This propeller turns anticlockwise, seen from above, on a small brushless motor. Two of the four on each quadcopter are of this hand, so we need 200,000 a year.

It must lift 0.33 N at about 10,000 rpm in hover and 0.57 N at 13,000 rpm, where it takes 5.5 mN m. Held free of load the motor can reach 24,050 rpm at 3.7 V.

Take the motor's flat top as datum. The top is 18 mm across and turns with the shaft. The shaft is 1.5 mm thick and stands 4 mm proud. Two M1.6 holes, tapped 2.2 mm deep, lie opposite each other on a 12 mm circle; the screws are 5 mm long under the head. The free space round the axis is 40 mm in radius and 9 mm high. Owners will replace it themselves after a crash.

Space limits the diameter, so I use 78 mm and get blade area from four blades with a chord of about 13 mm. Pitch falls from 38° at the root to 14° at the tip, since the tip moves faster through the same inflow.

Unloaded speed is the worst case for strength. A blade of 0.29 g with its centre 21 mm out pulls 39 N at 24,050 rpm. Over 5.7 mm² at the root that is 7 MPa, and 9 MPa at the 4.2 V of a full cell, well within polypropylene. The material also bends when it strikes something.

It is injection moulded, with blade edges 0.7 mm thick so that they fill. The hub is cored from below to avoid a thick lump, leaving a sleeve with a 1.55 mm bore that centres on the shaft. Two ears, 3.4 mm high, take the screws and the torque, and leave 1.6 mm of thread in the motor.

The part in FreeCAD (millimetres):

```python
"""Propeller B."""

import math
import FreeCAD as App
import Part
from FreeCAD import Vector

PLAY = 0.2
MOTOR_THREAD = 1.6
SHAFT_D = 1.5
BLADES, HUB_D, HUB_H, EAR_D, EAR_H, PROP_PCD = 4, 8.4, 7.6, 3.9, 3.4, 12
BLADE_Z, BLADE_LAND, BLADE_CAMBER = 4.5, 0.7, 0.05
BLADE_ROWS = [(3.3, -1.8, 1.8, 38, 1.9), (6.5, -2.4, 2.4, 36, 1.7), (11, -4.7, 4.3, 32, 1.3), (17, -6.3, 5.6, 26, 1.1),
              (24, -6.4, 5.7, 21, 1), (31, -5.7, 4.8, 17, 0.9), (36, -4.9, 3.2, 15, 0.9), (38.8, -3.6, 0.4, 14, 0.9)]
ORIGIN, UP = Vector(0, 0, 0), Vector(0, 0, 1)


def polar(r, angle):
    return r * math.cos(math.radians(angle)), r * math.sin(math.radians(angle))


def lean(height, angle):
    return abs(height) * math.tan(math.radians(angle))


def post(d, z0, z1, places=((0, 0),), draft=0.75):
    """Round posts or holes, d across at z0, that narrow toward z1 (and widen, if the draft is negative)."""
    height, direction = abs(z1 - z0), Vector(0, 0, z1 - z0)
    posts = []
    for x, y in places:
        if draft:
            posts.append(Part.makeCone(d / 2, d / 2 - lean(height, draft), height, Vector(x, y, z0), direction))
        else:
            posts.append(Part.makeCylinder(d / 2, height, Vector(x, y, z0), direction))
    return posts


def block(width, length, z0, z1, draft=0.75):
    """Ribs, pads or pockets, width x length at z0, that narrow toward z1."""
    outlines = []
    for z, inset in ((z0, 0), (z1, lean(z1 - z0, draft))):
        x, y = width / 2 - inset, length / 2 - inset
        outlines.append(Part.makePolygon([Vector(-x, -y, z), Vector(x, -y, z), Vector(x, y, z), Vector(-x, y, z), Vector(-x, -y, z)]))
    return Part.makeLoft(outlines, True, True)


def turned(points):
    """A polygon of (radius, z) turned about z."""
    outline = Part.makePolygon([Vector(r, 0, z) for r, z in points + points[:1]])
    return Part.Face(outline).revolve(ORIGIN, UP, 360)


def spline(points):
    curve = Part.BSplineCurve()
    curve.interpolate(points)
    return curve.toShape()


def blade_line(row, hand, lift, rise):
    """Three points across a blade at one radius: its edges raised by lift, its middle by rise."""
    r, trailing, leading, pitch, _ = row
    camber = BLADE_CAMBER * (leading - trailing)
    return [Vector(r, hand * y, BLADE_Z + y * lean(1, pitch) + up) for y, up in ((trailing, lift), ((trailing + leading) / 2, camber + rise), (leading, lift))]


def propeller(hand):
    """hand: 1 lifts when it turns anticlockwise, seen from above; -1 clockwise."""
    ears = [polar(PROP_PCD / 2, a) for a in (45, 225)]
    sections = []
    for row in BLADE_ROWS:
        upper, lower = (blade_line(row, hand, side * BLADE_LAND / 2, side * row[4] / 2) for side in (1, -1))
        sections.append(Part.Wire([
            spline(upper),
            Part.makeLine(upper[2], lower[2]),
            spline(lower[::-1]),
            Part.makeLine(lower[0], upper[0]),
        ]))
    blade = Part.makeLoft(sections, True, False, False, 8)

    r = HUB_D / 2
    prop = turned([(0, 0), (r, 0), (r - 0.1, HUB_H - 0.6), (r - 0.7, HUB_H), (0, HUB_H)])
    blades = [blade.rotated(ORIGIN, UP, i * 360 / BLADES) for i in range(BLADES)]
    arm = block(PROP_PCD, 2.4, 0, EAR_H - 0.6).rotated(ORIGIN, UP, 45)
    prop = prop.multiFuse(blades + post(EAR_D, 0, EAR_H, ears) + [arm]).removeSplitter()
    # the hub is cored from below, round the sleeve that centres it on the shaft
    prop = prop.cut(turned([(1.9, 0), (r - 1.15, 0), (r - 1.25, HUB_H - 1.2), (2, HUB_H - 1.2)]))
    prop = prop.cut(turned([(0, 0), (SHAFT_D / 2 + 0.35, 0), (SHAFT_D / 2 + 0.025, 0.4), (SHAFT_D / 2 + 0.025, HUB_H - 1.2), (0, HUB_H - 1.2)]))
    for hole in post(MOTOR_THREAD + PLAY, 0, EAR_H, ears, 0):
        prop = prop.cut(hole)
    return prop.removeSplitter()


def make_propeller_b():
    return propeller(1)


result = make_propeller_b()
Part.show(result)
```
